This is the last gear in a toy's drive, and half of its overload clutch. When a child holds the legs, it must slip on its hub at about 60 mN m, again and again, and drive once more when they let go. Normal speed is 54 rpm, greased.

Measure along the axis from the hub's face. The hub has a sleeve of 6.1 mm that swells to 6.15 when fitted and reaches 6 mm. Around its foot stand six dogs with 45 degree flanks, 0.6 high and 1 mm wide on top, out to a radius of 4.6. A coil spring, 8 mm outside and 6.6 inside, presses from the far side with about 8 N; its near end sits 4.5 mm from the face.

The driving pinion has 10 teeth of module 0.5, shifted out by 0.25, at 10 mm centres. It covers from -0.1 to 4.1 mm. In one piece with it, a 20-tooth wheel 10.75 mm across follows from 4.1 to 6.4 mm, and must not be touched. The ratio must be 3 to 1. Quantity: 100,000 a year.

3 to 1 on a 10-tooth pinion means 30 teeth, and the pinion's outward shift is matched by an inward shift of 0.25, which keeps the centres at 10 mm. Acetal suits both jobs, teeth and sliding dogs, and moulding forms teeth, recesses and bore in one shot.

The face is 3.2 mm wide. At slip the teeth carry 60/7.5 = 8 N, about 15 MPa at the root. When the clutch rides over, the gear lifts 0.6 mm and lies between 0.6 and 3.8 mm, still fully on the pinion and 0.3 mm short of the wheel beside it.

The bore is 6.3 mm, which leaves 0.15 on the swollen sleeve, so the gear turns and slides freely. Six recesses with 45 degree flanks match the dogs. They are open to the bore and run 0.3 mm past the dogs, so the dogs bear only on their flanks. A boss 8.5 mm across and 1.3 high gives the spring a flat seat clear of the teeth. It passes under the wheel's rim with 10 - 5.375 - 4.25 = 0.375 mm to spare.

The part in build123d (millimetres):

```python
"""Output gear. Its axis is x; the hub's face lies at x = -7.5, and the spring is on the +x side."""

import math
from build123d import *

CORE_DRAFT = math.tan(math.radians(0.7))
PLAY = 0.2  # moulded running fits
MODULE, BACKLASH, SHIFT = 0.5, 0.12, 0.25  # the pinion is shifted out, this gear in
OUTPUT_TEETH = 30
OUTPUT_X, OUTPUT_W, OUTPUT_BOSS = -7.5, 3.2, 1.3
SLEEVE_D = 6.1
DOG_H = 0.6
DOGS = 6
DOG_R, DOG_ROOM = 4.6, 0.3  # they reach from the sleeve to this radius; the gear's recesses are open to its bore, and run so far past them
SPRING_D = 8
SPRING_X = OUTPUT_X + OUTPUT_W + OUTPUT_BOSS


def spot(along, t, a, b):
    """The point at t along an axis, with a and b on the other two axes in the order x, y, z."""
    return Vector({"x": (t, a, b), "y": (a, t, b), "z": (a, b, t)}[along])


def both(half):
    """A symmetric outline from its right half."""
    return [*half, *((-a, b) for a, b in reversed(half))]


def inset(points, by):
    """The outline whose sides lie so much further in."""
    turn = math.copysign(1, sum(a[0] * b[1] - a[1] * b[0] for a, b in zip(points, points[1:] + points[:1])))
    out = []
    for before, here, after in zip(points[-1:] + points[:-1], points, points[1:] + points[:1]):
        u, v = (Vector(here) - Vector(before)).normalized(), (Vector(after) - Vector(here)).normalized()
        shift = Vector(-u.Y - v.Y, u.X + v.X) * (turn * by / (1 + u.dot(v)))
        out.append((here[0] + shift.X, here[1] + shift.Y))
    return out


def outline(along, t, points, radii=0):
    """A closed outline across an axis, with rounded corners."""
    radii = radii if isinstance(radii, list) else [radii] * len(points)
    corners = [spot(along, t, a, b) for a, b in points]
    bends = []
    for before, here, after, r in zip(corners[-1:] + corners[:-1], corners, corners[1:] + corners[:1], radii):
        u, v = (before - here).normalized(), (after - here).normalized()
        half = math.acos(u.dot(v)) / 2
        bends.append([here + u * (r / math.tan(half)), here + (u + v).normalized() * (r / math.sin(half) - r),
                      here + v * (r / math.tan(half))] if r else [here])
    edges = []
    for bend, following in zip(bends, bends[1:] + bends[:1]):
        edges += [Edge.make_three_point_arc(*bend)] if len(bend) > 1 else []
        edges.append(Edge.make_line(bend[-1], following[0]))
    return Wire(edges)


def slab(points, along, *levels, radii=0):
    """An outline drawn along an axis; each level is a place, or (place, inset)."""
    levels = [level if isinstance(level, tuple) else (level, 0) for level in levels]
    radii = radii if isinstance(radii, list) else [radii] * len(points)
    return Solid.make_loft([outline(along, t, inset(points, by), [max(r - by, 0.2) * (r > 0) for r in radii]) for t, by in levels], ruled=True)


def ring(section, along, a=0, b=0):
    """A closed section of (place along the axis, radius), revolved about the axis through a, b."""
    face = Face(Wire.make_polygon([spot(along, t, a + r * 0.6, b + r * 0.8) for t, r in section]))
    return Solid.revolve(face, 360, Axis(spot(along, 0, a, b), spot(along, 1, 0, 0)))


def turned(profile, along, a=0, b=0):
    """A round body that is solid up to its axis."""
    first, last = profile[0], profile[-1]
    return ring([(first[0], 0)] * (first[1] > 0) + list(profile) + [(last[0], 0)] * (last[1] > 0), along, a, b)


def peg(d, along, a, b, start, end, draft=0):
    """A round pin or hole of size d at its start, that widens by the draft toward its end."""
    return turned([(start, d / 2), (end, d / 2 + abs(end - start) * draft)], along, a, b)


def bore(d, a, b, start, end, along="x", edge=0.3, waist=None):
    """A through hole with a lead-in at both ends. A long one has draft from the waist at which its two core pins meet."""
    r = d / 2
    first, last = (r if waist is None else r + abs(waist - t) * CORE_DRAFT for t in (start, end))
    middle = [] if waist is None else [(waist, r)]
    return turned([(start - 0.1, first + edge + 0.1), (start + edge, first), *middle, (end - edge, last), (end + 0.1, last + edge + 0.1)], along, a,
                  b)


def polar(r, angle):
    return r * math.cos(math.radians(angle)), r * math.sin(math.radians(angle))


def gear(teeth, shift, phase=0):
    """The outline of an involute gear, 20 degrees, with a tooth on +x before it is turned by the phase."""
    pitch, alpha = MODULE * teeth / 2, math.radians(20)
    base, tip, root = pitch * math.cos(alpha), pitch + MODULE * (1 + shift), pitch - MODULE * (1.25 - shift)
    involute = lambda r: math.tan(a := math.acos(min(base / r, 1))) - a
    half = lambda r: math.degrees((MODULE * (math.pi / 2 + 2 * shift * math.tan(alpha)) - BACKLASH / 2) / (2 * pitch) + involute(pitch) - involute(r))
    start = max(base, root)
    radii = [start + (tip - start) * k / 3 for k in range(4)]
    edges = []
    for k in range(teeth):
        at, gap = phase + 360 * k / teeth, 360 / teeth
        for s in (-1, 1):
            edges.append(Edge.make_spline([Vector(polar(r, at + s * half(r))) for r in radii]))
            if start > root:
                edges.append(Edge.make_line(polar(root, at + s * half(start)), polar(start, at + s * half(start))))
        edges.append(Edge.make_line(polar(tip, at - half(tip)), polar(tip, at + half(tip))))
        edges.append(Edge.make_line(polar(root, at + half(start)), polar(root, at + gap - half(start))))
    return Face(Wire(edges))


def dogs(play, face, reach):
    """The clutch's sloping face teeth."""
    section = both([(0.5 + DOG_H + 0.2 + 2 * play, face - 0.2), (0.5 + play, face + DOG_H + play)])
    one = slab([(x, z) for z, x in section], "y", SLEEVE_D / 2 - 0.5, reach)
    return [one.rotate(Axis.X, 360 * k / DOGS) for k in range(DOGS)]


with BuildPart() as piece:
    with BuildSketch(Plane.YZ.offset(OUTPUT_X)):
        add(gear(OUTPUT_TEETH, -SHIFT))
    extrude(amount=OUTPUT_W)
    add(peg(SPRING_D + 0.5, "x", 0, 0, SPRING_X, OUTPUT_X + 1))
    add(bore(SLEEVE_D + PLAY, 0, 0, OUTPUT_X, SPRING_X, edge=0.15), mode=Mode.SUBTRACT)
    add(dogs(0.03, OUTPUT_X, DOG_R + DOG_ROOM), mode=Mode.SUBTRACT)

result = piece.part
```
